So that a centrifuge bucket made for thicker tubes also takes 13 x 100 mm blood tubes, it needs an insert; there are four in each machine, 12,000 a year. Depths are from the bucket's mouth, whose flat rim is 19.8 to 22.6 across in a 24.6 collar: six ribs leave a bore of 17.5 at 3 mm, narrowing to 17.2 at 84, and a cone closes below them to the floor at 105. The tube's own mouth must stand 13.2 above the bucket's, where its 16 mm cap reaches 9 mm down the tube, and at 4,000 rpm (419 rad/s) a full tube of 15 g with its mass 75 mm out presses on its support with 0.015 x 0.075 x 419² = 200 N; the insert lifts out by hand and is washed after spills.

The tube should stand on its round end and not hang by its cap, which the spin would pull off. The insert is therefore a closed sleeve with its floor 86.8 below the bucket's mouth. Its top ends 3 above the mouth, and the cap's skirt stays 1.2 clear of it.

A flange 24.6 across and 3 thick rests on the bucket's rim, so the sleeve hangs clear of the cone below. The tube's 200 N and about 100 N from the sleeve's own 7 g pull on its wall at the top: 300 / 84 mm² = 3.6 MPa, little for polypropylene.

The bore narrows from 13.6 to 13.2 and guides the tube closely. The outside goes from 17.1 to 16.4 and slides between the ribs. These tapers also let core and sleeve part in the mould. The walls are 1.6 to 1.8 thick and the floor 2, rounded to suit the tube.

Medical polypropylene withstands washing, and 12,000 a year suit injection moulding.

CAD program (FreeCAD, mm):

```python
"""Adapter. z points up from the axis on which the bucket swings, 7 below the bucket's mouth."""

import math

import FreeCAD as App
import Part
from FreeCAD import Vector

COLLAR_R = 12.3
BUCKET_MOUTH = 7
TUBE_TOP = 20.2


def outline(points):
    """An upright face through corners (x, z), or (x, z, radius) where one is rounded."""
    corners = [Vector(p[0], 0, p[1]) for p in points]
    starts, ends, arcs = [], [], []
    for i, p in enumerate(points):
        corner = corners[i]
        if len(p) == 2:
            starts.append(corner)
            ends.append(corner)
            arcs.append(None)
            continue
        r = p[2]
        back = (corners[i - 1] - corner).normalize()
        ahead = (corners[(i + 1) % len(corners)] - corner).normalize()
        half = back.getAngle(ahead) / 2
        setback = r / math.tan(half)
        start = corner + back * setback
        end = corner + ahead * setback
        middle = corner + (back + ahead).normalize() * (r / math.sin(half) - r)
        starts.append(start)
        ends.append(end)
        arcs.append(Part.Arc(start, middle, end).toShape())

    edges = []
    for i, arc in enumerate(arcs):
        edges.append(Part.LineSegment(ends[i - 1], starts[i]).toShape())
        if arc:
            edges.append(arc)
    return Part.Face(Part.Wire(edges))


def turned(points):
    return outline(points).revolve(Vector(0, 0, 0), Vector(0, 0, 1), 360)


tube = 100

top, floor = BUCKET_MOUTH + 3, TUBE_TOP - tube
result = turned([(0, floor - 2), (8.2, floor - 2, 8), (8.55, BUCKET_MOUTH), (COLLAR_R, BUCKET_MOUTH), (COLLAR_R, top),
                 (7.5, top), (6.8, top - 0.7), (6.62, floor, 6.4), (0, floor)])
Part.show(result)
```
